A small castor under a robot car needs the part that swivels and holds the roller. Datum: swivel axis, z = 0 at the deck's underside.

- Above it: eighteen 3 mm balls on an 18.6 mm circle, their undersides at z = -4.2. The fixed plate comes down to z = -3.1 at the centre.
- Below its crown: twenty 2 mm balls on a 13.6 mm circle, their tops at z = -4.65, with 0.25 mm of play wanted.
- A fixed 6 mm king pin passes through.
- Roller: 25 mm diameter, hub 17.5 mm long, on a 4 mm axle 14 mm off the swivel axis at z = -19.
- Load 3 N upward at the roller; endless swivel.
- Fixed screws reach z = -5, no closer than 18 mm to the axis.
- Dry indoor use, greased balls.
- 50,000 a year, one per car.

Both ball rows need a raceway on one thin part, and the rows differ in radius and height. A pressed step does it: the crown's middle stands 0.8 mm higher, and the two opposite bends of the step cradle the upper balls outside it and the lower ones inside.

At 3 N the loads are small, so 1 mm DC01 sheet is enough, left soft and zinc plated. At 50,000 a year a drawing die pays. Crown, skirt and legs are drawn as one shell, then trimmed and pierced, so nothing is welded.

The legs stand 20 mm apart outside and 18 mm inside, 0.25 mm clear of the roller's hub at each end. They sweep forward to rounded eyes of 4.5 mm radius, with 4.1 mm axle holes. The front is cut away for the roller, while a short skirt stiffens the back. The king pin's hole is 6.2 mm, which leaves 0.1 mm all round for the fork to turn.

The model, in CadQuery:

```python
"""Castor fork."""

import math
import cadquery as cq

RUN = 0.2  # clearance of the king pin's hole, on the diameter
TRAIL = 14
AXLE_Z = -19
CASTOR_T = 1
BALL_D = 3
RACE_R = 9.3
BALL_Z = -2.7
LOWER_RACE_R = 6.8
RACE_BEND = 2.1
CROWN_TOP = BALL_Z - BALL_D / 2 - 0.02
CROWN_STEP = 2 * RACE_BEND - math.sqrt(4 * RACE_BEND ** 2 - (RACE_R - LOWER_RACE_R) ** 2)  # two opposite bends, a raceway for each row
FORK_R, FORK_HALF, FORK_BLEND, FORK_EDGE_R = 13, 10, 3, 3
FORK_SKIRT, FORK_FRONT, FORK_EYE_R = -8.2, 13, 4.5
KING_D = 6
AXLE_D = 4


def polar(radius, degrees):
    return radius * math.cos(math.radians(degrees)), radius * math.sin(math.radians(degrees))


def fork_form(inset):
    """The fork as drawn, before trimming: its outside, or with an inset its inside."""
    foot, top, inner_bend = CROWN_TOP - inset, CROWN_TOP - inset + CROWN_STEP, RACE_BEND + CASTOR_T / 2 - inset
    plan = cq.Workplane("XY", origin=(0, 0, foot))
    legs = plan.center(0, 1.5 * FORK_R).rect(2 * (FORK_HALF - inset), 3 * FORK_R).extrude(AXLE_Z - FORK_EYE_R)
    form = (
        plan.circle(FORK_R - inset)
        .extrude(AXLE_Z - FORK_EYE_R)
        .union(legs)
        .edges("|Z")
        .filter(lambda e: 1 < e.Center().y < FORK_R)
        .fillet(FORK_BLEND + inset)
        .edges("|Z and >Y")
        .fillet(FORK_HALF - 2 - inset)
        .faces(">Z")
        .edges()
        .fillet(FORK_EDGE_R - inset)
    )
    # the crown's middle is raised: the upper balls run outside this step and the lower ones inside it
    share = inner_bend / (2 * RACE_BEND)
    turn = (LOWER_RACE_R + (RACE_R - LOWER_RACE_R) * share, top - CROWN_STEP * share)
    crown = (
        cq.Workplane("XZ")
        .moveTo(0, top)
        .lineTo(LOWER_RACE_R, top)
        .tangentArcPoint(turn, relative=False)
        .tangentArcPoint((RACE_R, foot), relative=False)
        .lineTo(RACE_R, foot - CASTOR_T)
        .lineTo(0, foot - CASTOR_T)
        .close()
        .revolve(360, (0, 0), (0, 1))
    )
    return form.union(crown)


behind = tuple((cq.Vector(TRAIL, AXLE_Z) + cq.Vector(*polar(FORK_EYE_R, 215))).toTuple()[:2])
ahead = tuple((cq.Vector(TRAIL, AXLE_Z) + cq.Vector(*polar(FORK_EYE_R, 15))).toTuple()[:2])

# a short skirt behind sweeps down into the legs
side = (
    cq.Workplane("YZ")
    .workplane(offset=-(FORK_R + 1))
    .moveTo(*ahead)
    .lineTo(FORK_FRONT, CROWN_TOP - CASTOR_T)
    .lineTo(FORK_FRONT, 0)
    .lineTo(-FORK_R - 1, 0)
    .lineTo(-FORK_R - 1, FORK_SKIRT)
    .lineTo(-1, FORK_SKIRT)
    .lineTo(*behind)
    .threePointArc((TRAIL, AXLE_Z - FORK_EYE_R), ahead)
    .close()
    .moveTo(TRAIL, AXLE_Z)
    .circle(AXLE_D / 2 + 0.05)
    .extrude(2 * (FORK_R + 1))
    .edges(cq.selectors.NearestToPointSelector((0, -1, FORK_SKIRT)))
    .fillet(8)
)
king_hole = cq.Workplane("XY").circle((KING_D + RUN) / 2).extrude(-FORK_R)

fork = fork_form(0).cut(fork_form(CASTOR_T)).intersect(side).cut(king_hole)

result = fork
```
